- Carries a magnetic encoder disc on the end of a thin tube that turns with a robot joint's output.
- Datum: the tube's end face, positive beyond the tube.
- Tube: ground to 9.98 mm outside, 8 mm bore; a 3 mm wire bundle passes through.
- Around the tube, a motor shaft turns at 3,000 rpm: 15.5 mm bore from −6.5 to +1.5 mm. A bearing ends at −7 mm.
- Disc: 10 mm bore, 2 mm thick, underside at +2.0 mm. It must run square to the tube.
- Under it lies a shim ring, 10.5 × 14 mm, picked between 0.1 and 0.9 mm, nominally 0.5 mm.
- The disc's reading chip stands 0.4 mm above it.
- Only the disc's own weight to carry.
- 900 a year.

Squareness matters here, strength hardly at all. Aluminium 6061 turned from bar is enough.

A 10 mm socket slides 6 mm over the tube and is bonded there. That grip, 0.6 of the diameter, keeps the hub straight while the adhesive cures. It ends 1 mm short of the bearing. A 1.5 mm web stops it on the tube's end.

The outside is 14 mm, which leaves 0.75 mm to the fast shaft and matches the shim. It ends in a flat shoulder at +1.5 mm; with the nominal shim, the disc lies at +2.0 mm. The shoulder is turned with the part held on its finished outside, so it comes square.

A 9.98 mm spigot centres the disc. It is 2.3 mm high and ends 0.2 mm below the disc's nominal top, clear of the chip. The 8 mm bore continues the tube's, with a broken edge for the wires.

The part in CadQuery (millimetres):

```python
"""Small encoder hub. z runs from the joint's turning seam; the tube's end face, the brief's datum, lies at z = 73.6."""

import cadquery as cq

RETAINED = 0.02  # a bearing's seat that is filled with retaining compound
EDGE = 0.3
SPIGOT = 1.5  # centring steps inside the module
SEAL_WIDTH = 4
RING_HEIGHT = 2
RING_GAP = 1.4
HUB_GRIP, HUB_WEB, ENCODER_SHIM = 6, 1.5, 0.5  # the output encoder's hub on the wire tube, and the shim that sets its air gap

# J4 to J6
tube_d, tube_bore = 10, 8
outer_top = 20
spline_t = 6
front_bearing, rear_wall = (25, 32, 4), 6.5
stack, winding = 8, 4
encoder_hub = 14
standoff = 20

# the stack, from the seam to the cap
inner_top = outer_top + 1
spline_top = inner_top + spline_t
seal_z = spline_top - SPIGOT
front_bearing_z = seal_z + SEAL_WIDTH + 1
plate_end = front_bearing_z + front_bearing[2]
stack_z = plate_end + 1 + winding
stack_top = stack_z + stack
rear_bearing_z = stack_top + winding + 1
brake_z = rear_bearing_z + rear_wall
board_z = brake_z + standoff
disc_top = board_z - RING_GAP
disc_z = disc_top - RING_HEIGHT
shim_z = disc_z - ENCODER_SHIM
tube_top = shim_z - HUB_WEB
encoder_hub_z = tube_top - HUB_GRIP

spigot, top = tube_d - RETAINED, disc_top - 0.2

result = (
    cq.Workplane("XZ")
    .polyline([
        (tube_d / 2, encoder_hub_z + EDGE),
        (tube_d / 2 + EDGE, encoder_hub_z),
        (encoder_hub / 2 - EDGE, encoder_hub_z),
        (encoder_hub / 2, encoder_hub_z + EDGE),
        (encoder_hub / 2, shim_z),
        (spigot / 2, shim_z),
        (spigot / 2, top - EDGE),
        (spigot / 2 - EDGE, top),
        (tube_bore / 2 + 0.4, top),
        (tube_bore / 2, top - 0.4),
        (tube_bore / 2, tube_top),
        (tube_d / 2, tube_top),
    ])
    .close()
    .revolve(360, (0, 0, 0), (0, 1, 0))
)
```
